This part closes the end of a crawler's bottom roller. It stands still on the roller's shaft, holds the fixed half of the face seal and takes side thrust, about 10 kN in a turn.

Measure from the roller's end face, outward positive. The roller has a 64 mm recess, 11 mm deep; on its floor lies a bush flange of 47 mm diameter and 35 mm bore, 2 mm thick. The shaft steps from 35 mm down to a seat of 30.06 mm at −8.8 mm and has an O-ring groove at 11 mm. The fixed seal half has a 48 mm bore and needs a housing of 64 mm diameter, 11 mm deep, with a 10° ramp and a retaining lip. Keep 1 mm to the turning face. The frame's seat begins at 21 mm and can back the part up.

Mud outside, oil inside. 2,400 a year.

The collar has three jobs on one axis, so it is a turned piece, in C45, with the seal's housing cut in afterwards.

A 46 mm boss reaches into the roller's recess and ends at −8.8 mm, against the shaft's step. That leaves 0.2 mm to the bush flange, which is the roller's end play on this side. Side thrust lands on the ring between 35 and 45 mm, about 630 mm², or 16 MPa at 10 kN.

Round the boss lies the seal's groove, out to 64 mm and 11 mm deep. The flange is 76 mm across, which leaves 6 mm of wall outside the groove and 8.5 mm behind it.

The 30 mm bore is a press fit on the shaft and covers the O-ring. The back ends at 20.5 mm. If thrust pushes the collar along, it meets the frame's seat after 0.5 mm, before the seal can open.

The model, in CadQuery:

```python
"""Roller collar."""

import math
import cadquery as cq

ROLLER_HALF = 58
BUSH_FLANGE = (47, 2)
SEAL_D = 64
SEAL_DEPTH = 11
SEAL_GAP = 1
SEAL_RAMP, SEAL_RAMP_AT, SEAL_LIP, SEAL_CORNER = 10, 2.6, (0.4, 1), 1  # a toric face seal's housing: the ramp's angle and start, the lip's height and land
STUB_D = 30
BOSS_D = 46
COLLAR_D = 76
THRUST_AT = BUSH_FLANGE[1] + 0.2 - SEAL_DEPTH  # the collar's thrust face, from the roller's end face
GROOVE_FLOOR = SEAL_GAP + SEAL_DEPTH
FRAME_HALF = 95
WALL = 8
INSIDE = FRAME_HALF - WALL
COLLAR_PLAY = 0.5
COLLAR_T = INSIDE - WALL - COLLAR_PLAY - ROLLER_HALF - SEAL_GAP  # the seats back the rollers' collars against side thrust


def tan(degrees):
    return math.tan(math.radians(degrees))


def ramp_radius(diameter, depth):
    return diameter / 2 - (depth - SEAL_RAMP_AT) * tan(SEAL_RAMP)


def seal_groove():
    """What the standing half of a face seal takes away round a thrust boss."""
    lip = SEAL_D / 2 - SEAL_LIP[0]
    lead = 0.5
    return (
        cq.Workplane("XZ")
        .polyline([
            (BOSS_D / 2, SEAL_GAP),
            (BOSS_D / 2, GROOVE_FLOOR),
            (ramp_radius(SEAL_D, SEAL_DEPTH), GROOVE_FLOOR),
            (SEAL_D / 2, SEAL_GAP + SEAL_RAMP_AT),
            (lip, SEAL_GAP + SEAL_LIP[1]),
            (lip, SEAL_GAP + lead),
            (lip + lead, SEAL_GAP),
        ])
        .close()
        .revolve(360, (0, 0), (0, 1))
        .faces(">Z").edges().fillet(SEAL_CORNER)
    )


def roller_collar_blank():
    back = SEAL_GAP + COLLAR_T
    inner, outer = cq.selectors.RadiusNthSelector(0), cq.selectors.RadiusNthSelector(-1)
    return (
        cq.Workplane("XZ")
        .polyline([
            (STUB_D / 2, THRUST_AT),
            (BOSS_D / 2, THRUST_AT),
            (BOSS_D / 2, SEAL_GAP),
            (COLLAR_D / 2, SEAL_GAP),
            (COLLAR_D / 2, back),
            (STUB_D / 2, back),
        ])
        .close()
        .revolve(360, (0, 0), (0, 1))
        .faces("<Z").edges(inner).chamfer(0.8)
        .faces("<Z").edges(outer).chamfer(0.5)
        .faces(">Z").edges(inner).chamfer(0.5)
        .faces(">Z").edges(outer).chamfer(2)
        .edges("%CIRCLE").edges(outer).edges("<Z").chamfer(0.5)
    )


result = roller_collar_blank().cut(seal_groove())
```
